A tray under a walking robot's body carries its electronics, its air supply and 5 kg of instruments, in two 80 x 150 mm boxes beside the computer at the front. From its middle, with y to the rear, it lies on four 14 mm tubes along y at x = ±62 and ±155, screwed at y = -222 and 227; the computer's M3 feet are at x = ±50, y = -195 and -93, six boards with 84 x 60 mm hole patterns centre on x = ±101, y = 48, 118 and 188, and M4 feet stand at x = 0, y = -48, 72, 152 and 172, and at x = -138.5 and -78.5, y = 232. Air inlet, power socket and fuse face rearwards at x = 0, 38 and 108, at heights of 16, 28 and 28 mm, with threads up to 16 mm; one tray is needed.

The tubes do the carrying, so the tray can be 1.2 mm 5052-H32 sheet. All 5 kg in one box puts 49 N on the middle 80 mm of the 93 mm span between two tubes. That is 650 Nmm, and with a third of the floor's section lost to holes it gives 27 MPa.

About 1,300 holes of 4 mm lighten the floor and the front lip by some 50 g. They are all one size, so a turret punch makes them with one tool before the sheet is folded. The floor is 324 x 488 mm. The rear folds up 50 mm as a panel for the three connectors, with 16.2 mm holes, and the front 34 mm. Side lips 20 mm high run only along the boxes, from y = -236 to 4. The boards stand on spacers pressed into 4.2 mm holes.

CAD program (build123d, mm):

```python
"""Basket. z = 0 is the floor's underside; a perforated lip in front."""

from build123d import *

CLEAR = {2: 2.4, 3: 3.4, 4: 4.5, 5: 5.5, 6: 6.6}
PCB_T = 1.6
BAR_X = (-155, -62, 62, 155)
BASKET_W, BASKET_Y, BASKET_T, BASKET_BEND, LIP_H, PANEL_H = 324, 244, 1.2, 1.5, 34, 50
BASKET_SCREWS = [(x, y) for x in BAR_X for y in (-222, 227)]
MESH_D, MESH_PITCH = 4, (7, 6)
MESH_FIELDS = [(-143.5, -232, 11, 40), (70, -232, 11, 40), (-49, -232, 15, 4), (-49, -178, 15, 12)]  # first hole, columns, rows
LIP_FIELD = (-152.25, 11, 44, 4)
SIDE_LIP = (20, -236, 4)  # along the two payload bays: height, from, to
CAGE_T = 6
CAGE_Y = -198
PC_GAP = 15.24
PC_BOARDS, PC_END = 3, 2  # modules, and spacers between the stack and each frame
CAGE_BACK = CAGE_Y + CAGE_T + (PC_BOARDS - 1 + 2 * PC_END) * PC_GAP + PC_BOARDS * PCB_T
CAGE_FEET = (-50, 50)
LEG_BOARD_HOLES = [(x, y) for x in (-42, 42) for y in (-30, 30)]
LEG_BOARD_X, LEG_BOARD_Y = 101, (48, 118, 188)
MANIFOLD_Y = 12
MANIFOLD_AXIS = 15
MANIFOLD_FEET = (-60, 60)
MAIN_VALVE = (26, 50, 28)
MAIN_VALVE_FEET = (-10, 10)
REGULATOR = (24, 56)
MAIN_VALVE_Y = BASKET_Y - BASKET_T - REGULATOR[1] - MAIN_VALVE[1] / 2
INLET_AT, PANEL_HOLES = (0, BASKET_T + MANIFOLD_AXIS), {"Power socket": (38, 28), "Fuse holder": (108, 28)}
PANEL_THREAD = 16
RELAY_AT = (-108.5, 232)
RELAY_FEET = (-30, 30)
UP = (Align.CENTER, Align.CENTER, Align.MIN)


def staggered(x, y, columns, rows):
    return [(x + (i + j % 2 / 2) * MESH_PITCH[0], y + j * MESH_PITCH[1]) for j in range(rows) for i in range(columns)]


LEG_BOARD_PLACES = {(side, row): (side * LEG_BOARD_X, LEG_BOARD_Y[row + 1]) for side in (1, -1) for row in (-1, 0, 1)}
STANDOFF_HOLES = [(x + u, y + v) for x, y in LEG_BOARD_PLACES.values() for u, v in LEG_BOARD_HOLES]
CAGE_SCREWS = [(x, y + CAGE_T / 2) for x in CAGE_FEET for y in (CAGE_Y, CAGE_BACK)]
AIR_SCREWS = [(0, MANIFOLD_Y + y) for y in MANIFOLD_FEET] + [(0, MAIN_VALVE_Y + y) for y in MAIN_VALVE_FEET]
RELAY_SCREWS = [(RELAY_AT[0] + x, RELAY_AT[1]) for x in RELAY_FEET]
FLOOR_HOLES = {3.9: BASKET_SCREWS, 4.2: STANDOFF_HOLES, CLEAR[3]: CAGE_SCREWS, CLEAR[4]: AIR_SCREWS + RELAY_SCREWS}
FLOOR_MESH = [p for field in MESH_FIELDS for p in staggered(*field)]
PANEL_HOLE = PANEL_THREAD + 0.2
REAR_HOLES = [INLET_AT, *PANEL_HOLES.values()]


def pierced(plane, width, start, end, holes):
    """A rectangle of sheet with its holes, {diameter: places}."""
    rim = Wire.make_polygon([(-width / 2, start), (width / 2, start), (width / 2, end), (-width / 2, end)])
    return plane * Face(rim, [Wire.make_circle(d / 2, Plane(origin=(*p, 0))) for d, places in holes.items() for p in places])


set_back = BASKET_BEND + BASKET_T
flat = BASKET_Y - set_back
with BuildPart() as basket:
    extrude(pierced(Plane.XY, BASKET_W, -flat, flat, {**FLOOR_HOLES, MESH_D: FLOOR_MESH}), amount=BASKET_T, dir=(0, 0, 1))
    for way, height, holes in ((-1, LIP_H, {MESH_D: staggered(*LIP_FIELD)}), (1, PANEL_H, {PANEL_HOLE: REAR_HOLES})):
        with BuildSketch(Plane.XZ.offset(-way * flat)):
            Rectangle(BASKET_W, BASKET_T, align=(Align.CENTER, Align.MIN))
        revolve(axis=Axis((0, way * flat, set_back), (way, 0, 0)), revolution_arc=90)
        extrude(pierced(Plane.XZ.offset(-way * BASKET_Y), BASKET_W, set_back, height, holes), amount=BASKET_T, dir=(0, -way, 0))
    high, start, end = SIDE_LIP
    for side in (1, -1):
        with BuildSketch(Plane.YZ.offset(side * BASKET_W / 2)):
            with Locations((start, 0)):
                Rectangle(end - start, BASKET_T, align=(Align.MIN, Align.MIN))
        revolve(axis=Axis((side * BASKET_W / 2, 0, set_back), (0, -side, 0)), revolution_arc=90)
        with Locations((side * (BASKET_W / 2 + set_back - BASKET_T / 2), (start + end) / 2, set_back)):
            Box(BASKET_T, end - start, high - set_back, align=UP)

result = basket.part
```
